This is one cheek of the bracket that carries a hydraulic leg on a drilling rig; two of them face each other, 146 apart. Datum: the axis of the upright swing pin, and the underside of the bracket's lower plate.

The lower plate fills heights 0 to 12 and the upper one 182 to 194. Both end 72 out from the pin, and the cheeks join their long edges. The leg's hinge pin, 35 mm, lies 215 out at height −15. The cylinder's pin, also 35, lies 110 out at height 135. The frame's plates pass above and below the bracket, at heights 195 and −5, up to 100 out from the pin.

With the foot loaded, the hinge pin pulls outward and up with 75 kN and the cylinder pushes back and down with 65 kN, shared by two cheeks. Make it for 160 a year, wet and muddy.

The two pins load the plate in opposite ways, but square to the line between them, which is 183 long. So they do not stretch the steel there; they turn the plate, with 65 × 0.183 = 12 kN m, 6 in each cheek. The plate's main job is to carry that into the two bracket plates by a broad, deep band of steel. Flat S355, 10 thick, cut by laser, does it without a bend.

Within reach of the frame the edges keep to heights 0 and 194, which clears the frame's plates by 5 and 1. The lower edge turns down only past 105 out, to get under the hinge pin at −15. The heel runs 25 behind the swing pin for a longer seam on both plates.

Each hole is 35.25 and has at least 55 from its centre to any edge, so some 38 of steel remains. At the hinge that means 37,500 / (35 × 10) = 107 MPa in the hole, and about 49 MPa in shear toward the edge. Where the bracket plates end, 72 out, the foot's lift of some 7 kN a cheek adds 7 × 0.143 = 1 kN m to the 6. Together they bend the full height of 194 with 7,000,000 / (10 × 194² / 6) = 112 MPa, under a third of the steel's 355. Outer corners are rounded by 40 to 45, which saves weight where no load runs.

The model, in CadQuery:

```python
"""Bracket side. x runs out from the swing pin's axis, and y up from the floor, which lies 285 below the underside of the bracket's lower plate."""

import cadquery as cq

HOLE_PLAY = 0.25
SHIMS = {8: (14, 1), 12: (18, 3), 16: (22, 2), 25: (35, 3), 35: (45, 4), 40: (50, 3)}  # DIN 988 packs, outside and mean height: picked at fitting, they take up the scatter of tube, plate and paint
RAIL_H = 200
RAIL_Z = 280
RAIL_TOP = RAIL_Z + RAIL_H
LEG_PIN = 35
BRACKET_T = 10
BRACKET_HEEL = -25
BRACKET_LOW, BRACKET_HIGH = RAIL_Z + SHIMS[LEG_PIN][1] + 1, RAIL_TOP - 1
ROOT, RAM_FOOT = (215, 270), (110, 420)  # out from the swing pin, and above the floor


def outline(*corners):
    """Makes a plate from a polygon; a corner is (x, y, radius)."""
    shape = cq.Workplane("XY").polyline([c[:2] for c in corners]).close().extrude(BRACKET_T)
    for x, y, radius in corners:
        shape = shape.edges(cq.selectors.NearestToPointSelector((x, y, BRACKET_T / 2))).fillet(radius)
    return shape


plate = outline(
    (BRACKET_HEEL, BRACKET_LOW, 4),
    (115, BRACKET_LOW, 20),
    (175, ROOT[1] - 62, 40),
    (ROOT[0] + 62, ROOT[1] - 52, 45),
    (ROOT[0] + 52, ROOT[1] + 40, 45),
    (145, BRACKET_HIGH, 45),
    (BRACKET_HEEL, BRACKET_HIGH, 4),
)
plate = (
    plate.faces(">Z")
    .workplane(origin=(0, 0, 0))
    .pushPoints([ROOT, RAM_FOOT])
    .hole(LEG_PIN + HOLE_PLAY)
)

result = plate
```
